To stop a drawer cabinet from tipping forward, this part ties it to a masonry wall with a pull of 150 N. Take the cabinet's rear face and a level clamping face near its top as datums. The clamping face has an M4 thread above it, 11.5 mm in front of the rear face. The wall may be 5 to 35 mm behind the rear face. A 4.8 mm wall screw with a 15 mm washer sits 30 mm below the clamping face, and levelling the cabinet can shift it by 6 mm up or down. The part passes through a window in the rear panel, 46 mm wide and 7 mm high, just under the clamping face. A 28 mm hole in the rear panel, 30 mm below the clamping face, lets a driver reach the wall screw and makes room for its head when the wall is close. It works in a dry room. One is needed for each of 2,000 cabinets a year.

An angle joins a level face to an upright one with a single fold. It is 40 mm wide, which leaves 3 mm a side in the window. The level leg is 56 mm long and has a 4.5 mm slot with 30 mm of travel for the wall's distance. The upright leg is 46 mm long and has a 5.5 mm slot with 12 mm of travel for the height.

Thickness follows from bending. At the low end of its slot the washer's edge is 28.5 mm below the clamping face. The weakest section is the level leg beside its slot. In 2 mm DC01 it would have 35.5 x 2² / 6 = 23.7 mm³, and 150 N would give 181 MPa. The steel's yield may be as low as 140 MPa, so a 2 mm bracket would be too weak by up to 41 MPa and could bend for good. The bracket is therefore 2.5 mm thick, which gives 37 mm³ and 116 MPa.

The long slot lies along the pull, so the M4 screw must hold by friction. The bracket is laser cut, folded and powder coated.

The model, in CadQuery:

```python
"""Wall bracket, drawn upside down: z runs down from the clamping face, x from the cabinet's rear face to the wall."""

import cadquery as cq

BRACKET_T = 2.5  # 2 mm could bend for good under the pull
BEND_R = 1.0  # inside; thicker sheet bends at its thickness
CLEAR = 4.5
PLAY_HOLE = 5.5  # under a flanged head or a washer: takes up the scatter of the bends
SEAM = 11.5  # the M4 thread stands this far in front of the cabinet's rear face
BRACKET_W, BRACKET_H, BRACKET_L = 40, 46, 56
WALL_GAP, GAP_TRAVEL = 20, 30  # the wall may be 5 to 35 behind the back
WALL_SCREW_DROP, LEVEL_TRAVEL = 30, 12  # the slot for the wall screw allows for levelling the cabinet

radius = max(BEND_R, BRACKET_T)

bracket = (
    cq.Workplane("XZ")
    .polyline([
        (WALL_GAP - BRACKET_L, 0),
        (WALL_GAP, 0),
        (WALL_GAP, BRACKET_H),
        (WALL_GAP - BRACKET_T, BRACKET_H),
        (WALL_GAP - BRACKET_T, BRACKET_T),
        (WALL_GAP - BRACKET_L, BRACKET_T),
    ])
    .close()
    .extrude(BRACKET_W / 2, both=True)
    .edges("|Y")
    .edges(cq.selectors.NearestToPointSelector((WALL_GAP - BRACKET_T, 0, BRACKET_T)))
    .fillet(radius)
    .edges("|Y")
    .edges(cq.selectors.NearestToPointSelector((WALL_GAP, 0, 0)))
    .fillet(radius + BRACKET_T)
)

foot_slot = (
    cq.Workplane("XY", origin=(-SEAM, 0, 0))
    .slot2D(GAP_TRAVEL + CLEAR, CLEAR)
    .extrude(BRACKET_T)
)
wall_slot = (
    cq.Workplane("YZ", origin=(WALL_GAP, 0, WALL_SCREW_DROP))
    .slot2D(LEVEL_TRAVEL + PLAY_HOLE, PLAY_HOLE, 90)
    .extrude(-BRACKET_T)
)

result = bracket.cut(foot_slot).cut(wall_slot)
```
